The fixed end of a grapple's cylinder turns on a 22 mm pin, in a fork 140 mm wide inside. Design the eye between pin and barrel.

- **Barrel side:** its end cap is 50 mm in diameter, centred in the fork, and will be saddled to suit the eye. It is welded on.
- **Pin side:** two bronze bushes, 22 × 28 mm and 30 mm long, each with a 3 mm collar that runs on the fork. Total end float is 1 mm. They should sit as near to the fork's plates as possible, to keep the pin's bending low.
- **Load:** 25 kN push and 15 kN pull, many times an hour.
- **Grease:** one M6 nipple must feed both bushes. It stands 120° round the pin from the barrel, on the side of the barrel's oil ports, where the grease gun reaches it.
- **Room:** nothing may reach more than 25 mm from the pin's axis, apart from barrel and nipple.
- **Quantity:** 400 a year.

The bushes belong at the fork's plates but the load arrives in the middle, so this eye is a beam as well as a bearing. A thick S355 tube of 42 × 9 mm, faced to 133 mm, does both jobs.

With 12.6 kN at each bush, 54.5 mm from the middle, and the barrel's push spread over 50 mm, the tube bends at 12,600 × 42 / 6,500 = 81 MPa, away from the nipple's hole.

The bore stays at 24 mm through the middle and opens to 28 mm only for the bush seats, each 28 mm deep. These end 38.5 mm from the middle, well outside the barrel's weld, which therefore lies on the full 9 mm wall. A short cone leads from seat to bore, instead of a sharp step.

The nipple's hole is in the middle, and the space between the bushes carries grease to both. The eye is turned before welding so that the hole lies 120° from the barrel, on the ports' side: clear of the cap's weld, and where the bending stress is half its peak. The seats are reamed after welding, in a jig that sets their distance from the barrel's far end.

The model, in CadQuery:

```python
"""Base eye."""

from math import radians, tan
import cadquery as cq

EDGE = 0.5
CHEEK_IN = 70
END_FLOAT = 1  # of a tube in its fork, and of a pin, whose nut is tightened on its shoulder
BUSH_D = 28
BUSH_LENGTH = 30
COLLAR_T = 3
EYE_D, EYE_BORE, EYE_SEAT = 42, 24, BUSH_LENGTH - COLLAR_T + 1  # tube 42 x 9, at its full wall under the weld
BODY_TUBE = 2 * (CHEEK_IN - COLLAR_T) - END_FLOAT
NIPPLE_THREAD = 6

length = BODY_TUBE

r, cone = BUSH_D / 2, (BUSH_D - EYE_BORE) / 2 * tan(radians(31))
seat = (
    cq.Workplane("XZ", origin=(0, 0, length / 2))
    .polyline([(0, 0), (r + EDGE, 0), (r, -EDGE), (r, -EYE_SEAT), (EYE_BORE / 2, -EYE_SEAT - cone), (0, -EYE_SEAT - cone)])
    .close()
    .revolve(360, (0, 0, 0), (0, 1, 0))
)
nipple_hole = cq.Workplane("YZ").circle(NIPPLE_THREAD / 2).extrude(EYE_D)

tube = (
    cq.Workplane("XY")
    .cylinder(length, EYE_D / 2)
    .faces("|Z")
    .edges()
    .chamfer(EDGE)
    .faces(">Z")
    .workplane(origin=(0, 0, 0))
    .hole(EYE_BORE)
    .cut(seat)
    .cut(seat.mirror("XY"))
    .cut(nipple_hole)
)

result = tube
```
